A robotic mower's battery is held down by a metal strap across its top. Strap and battery must not touch, or they will rattle and wear through the battery's case.

- The strap is 30 mm wide and flat, and lies 2 mm above the battery once its feet are screwed down.
- The battery is 210 mm long under the strap, weighs 2.6 kg, and has edges rounded to 3 mm.
- One pad goes near each end of the strap, centred 91 mm from the middle. The strap's bends begin about 12 mm beyond that.
- It must press on the battery in spite of tolerances of a few tenths.
- It stays on the strap when the battery is changed.
- Dry, up to about 55 °C. 4,000 a year.

The gap is 2 mm and may vary by a few tenths, so the pad has to be thicker than the gap and soft enough to give. Foam 3 mm thick is squeezed by a third. If the gap grows by 0.3 mm it is still squeezed by almost a quarter, and keeps its hold.

It is die-cut from sheet, which needs only a simple steel-rule tool. At 28 mm wide it stays 1 mm inside each edge of the strap, so a slightly crooked pad doesn't hang over. At 20 mm long it ends 101 mm from the middle, before the battery's rounded edge begins at 102. The corners have a 3 mm radius, because sharp ones are the first to peel.

It is glued to the strap and only pressed on the battery, so it comes away with the strap.

The part in build123d (millimetres):

```python
"""Battery pad."""

from build123d import *

STRAP_W = 30
BATTERY_PAD_T = 3
BATTERY_PAD_L = 20


def outline(points, plane=Plane.XY):
    """A polygon through (u, v) or (u, v, corner radius)."""
    with BuildSketch(plane) as sketch:
        Polygon(*[p[:2] for p in (points if sum(a[0] * b[1] - b[0] * a[1] for a, b in zip(points, [*points[1:], points[0]])) > 0 else points[::-1])], align=None)
        for p in points:
            if len(p) > 2 and p[2] > 0:
                fillet(sketch.vertices().sort_by_distance((*p[:2], 0))[0], p[2])
    return sketch.sketch


def rounded_box(width, height, radius):
    return [(x * width / 2, y * height / 2, radius) for x, y in ((-1, -1), (1, -1), (1, 1), (-1, 1))]


with BuildPart() as part:
    extrude(outline(rounded_box(BATTERY_PAD_L, STRAP_W - 2, 3)), BATTERY_PAD_T)

result = part.part
```
